A fork-lift truck pulls the vehicle's battery out sideways, and we need the tray it sits in. 20 a year.

Datum is the battery's centre; x points out of the vehicle, y along it. The battery is 560 mm in x and 800 in y, weighs 190 kg, and has feet for four M8 screws at x ±200, y ±420. The tray slides on two rails whose flat tops run from y 460 to 514 on each side, with upright guides 1,028 mm apart. One M8 screw fixes it to each rail at x 300, y ±485. You have 317 mm outward and 323 inward. Two separate plates will close the open ends, and two fork tubes go underneath.

A U of 5 mm S235 makes floor and two sides from one blank with two bends. It is 1,016 mm over the sides, so it has 6 mm of play to each rail guide. The sides are 120 mm high and slide along the guides.

The floor is 606 mm deep in x. Of this, 580 mm holds the battery and the two closing plates, with 5 mm of play each side. The other 26 mm is a lip at the outer end. It brings the rail screws out in front of the closing plate, where they can be reached.

Resting on the rails, the battery bends the floor with about 932 N × 284 mm = 265 N m. The flat sheet alone would see 105 MPa, and the closing plates stiffen it further. All six holes are 9 mm for M8.

The model, in CadQuery:

```python
"""Battery tray. Here x points into the vehicle, opposite to the brief's x, so the lip is at -x; z = 0 is the floor's underside."""

import cadquery as cq

CLEAR = {3: 3.4, 4: 4.5, 5: 5.5, 6: 6.6, 8: 9, 12: 13.5, 16: 17.5, 20: 22, 30: 31}
SKIRT_X = 1170
SKIRT_T = 5
SKIRT_IN = SKIRT_X - SKIRT_T
BATTERY_WALL_Y = 520
RAIL_T = 6
RAIL_L = 630
RAIL_SCREW = 8
RAIL_GAUGE = 35
RAIL_HOLES = (-298, -60, 60, 298)
RAIL_X = SKIRT_IN - SKIRT_T - RAIL_L / 2
PACK = (560, 800, 270)
PACK_EAR = 40
PACK_SCREW_DX = 200
TRAY_T = 5
TRAY_H = 120
TRAY_LIP = 26
TRAY_PLAY = 5
TRAY_W, TRAY_L = PACK[0] + 2 * (TRAY_T + TRAY_PLAY), 2 * (BATTERY_WALL_Y - 2 * RAIL_T)
TRAY_X = -(SKIRT_IN - SKIRT_T - 1 - TRAY_LIP - TRAY_W / 2)


def rounded_block(width, z0, radius):
    """A block as long as the tray, from z0 up to its rim, with its two lower long edges rounded."""
    return (
        cq.Workplane("XY", origin=(-TRAY_W / 2 - TRAY_LIP, 0, z0))
        .box(TRAY_W + TRAY_LIP, width, TRAY_H - z0, centered=(False, True, False))
        .edges("|X and <Z")
        .fillet(radius)
    )


TRAY_SCREW_X = -(RAIL_X + RAIL_HOLES[-1]) - TRAY_X
PACK_HOLES = [(a * PACK_SCREW_DX, b * (PACK[1] + PACK_EAR) / 2) for a in (-1, 1) for b in (-1, 1)]


def make_battery_tray():
    outside = rounded_block(TRAY_L, 0, 2 * TRAY_T)
    inside = rounded_block(TRAY_L - 2 * TRAY_T, TRAY_T, TRAY_T)
    rail_holes = [(TRAY_SCREW_X, side * (BATTERY_WALL_Y - RAIL_GAUGE)) for side in (-1, 1)]
    holes = (
        cq.Workplane("XY")
        .pushPoints(rail_holes + PACK_HOLES)
        .circle(CLEAR[RAIL_SCREW] / 2)
        .extrude(TRAY_T)
    )
    return outside.cut(inside).cut(holes)


result = make_battery_tray()
```
